In a hand lift for pipe welders, this piece joins the foot of an upright slide to the block that holds the welder, and ends the upward travel; 60 a year. Heights are from the slide's foot, on its centre line, in mm. The slide is 76.2 wide and has 3/8-16 threads in its front face at 25.4 and 82.55; here the welder must be plumbed sideways by 0.5 degree. The block, 76.2 wide and high, sits in front, level with the foot and below, with 5/16-18 threads 27 either side at -16.1 and -60.1, and a set screw reached from behind at -12. A fixed stop laps the front 7 of the plate's top edge at 104. The rope lifts the block 38 in front of the 1,000 N load and 62 in front of the plate's front face, and pulls up to 2.5 kN against the stop.

The rope lifts the block directly, so the plate carries the offset between rope and load, 1,000 N x 38 mm = 38 N m, and the push at the stop. An aluminium 6061 bar of 76.2 x 19.05 mm does both. It is sawn to 180.2 mm, milled, drilled and anodised. At the stop, with no load on the block, the rope's 2.5 kN pulls 71.5 mm in front of the plate's middle and bends it with 179 N m. Across the upper block screws, where the holes leave 41 mm of width, bending and push together stay under 80 MPa, and 6061-T6 yields at 240 MPa or more. On the stop itself, 2.5 kN on 76 x 7 mm is under 5 MPa while the plate hangs square; when it leans, one corner touches first and takes a slight dent.

The two slide bolts pass through 10.2 mm holes. Their 0.68 mm of play over 57 mm lets the plate lean 0.68 degree either way before they are tightened. A leaning plate meets the stop with a corner, 38 mm off the centre line, where 2.5 kN turns it with up to 95 N m. The bolts are therefore tightened to 30 N m: they then clamp with about 16 kN each, and at a friction of 0.15 hold 135 N m.

The block's four screws come from behind, below the slide's foot, where a key reaches them. Their heads sit in counterbores 8 mm deep. An 8.5 mm hole gives access to the set screw. The left edge also has a 5/16 thread.

The part in FreeCAD (millimetres):

```python
"""Coupling plate."""

import FreeCAD as App
import Part
from FreeCAD import Vector

IN = 25.4
SIDES = (-1, 1)
UNC_5_16_D, UNC_5_16_PITCH, UNC_5_16_CORE, UNC_5_16_FREE = 5 / 16 * IN, IN / 18, 6.5, 8.5
UNC_3_8_FREE = 10.2
SLIDE_W = 3 * IN
HANGER_LAP, HANGER_T, HANGER_BOLT_Z = 104, 0.75 * IN, (IN, 3.25 * IN)
COUPLING_H = 3 * IN
COUPLING_SCREW_X = 27
COUPLING_PITCH = 44
REAR_SET_Z = -12

COUPLING_POINTS = [(s * COUPLING_SCREW_X, (t * COUPLING_PITCH - COUPLING_H) / 2) for s in SIDES for t in SIDES]

X, Y = Vector(1, 0, 0), Vector(0, 1, 0)

plate = Part.makeBox(SLIDE_W, HANGER_T, COUPLING_H + HANGER_LAP, Vector(-SLIDE_W / 2, 0, -COUPLING_H))

# hanger bolts
holes = [Part.makeCylinder(UNC_3_8_FREE / 2, HANGER_T, Vector(0, 0, z), Y) for z in HANGER_BOLT_Z]

# coupling screws
for x, z in COUPLING_POINTS:
    holes.append(Part.makeCylinder(UNC_5_16_FREE / 2, HANGER_T, Vector(x, 0, z), Y))
    holes.append(Part.makeCylinder(13.5 / 2, 8, Vector(x, HANGER_T - 8, z), Y))

# rear set screw
holes.append(Part.makeCylinder(UNC_5_16_FREE / 2, HANGER_T, Vector(0, 0, REAR_SET_Z), Y))

# tapped hole in the left side, with room under the tap
left = Vector(-SLIDE_W / 2, HANGER_T / 2, sum(HANGER_BOLT_Z) / 2)
holes.append(Part.makeCylinder(UNC_5_16_D / 2, 12, left, X))
holes.append(Part.makeCylinder(UNC_5_16_CORE / 2, 12 + 2 * UNC_5_16_PITCH, left, X))

result = plate.cut(holes)
Part.show(result)
```
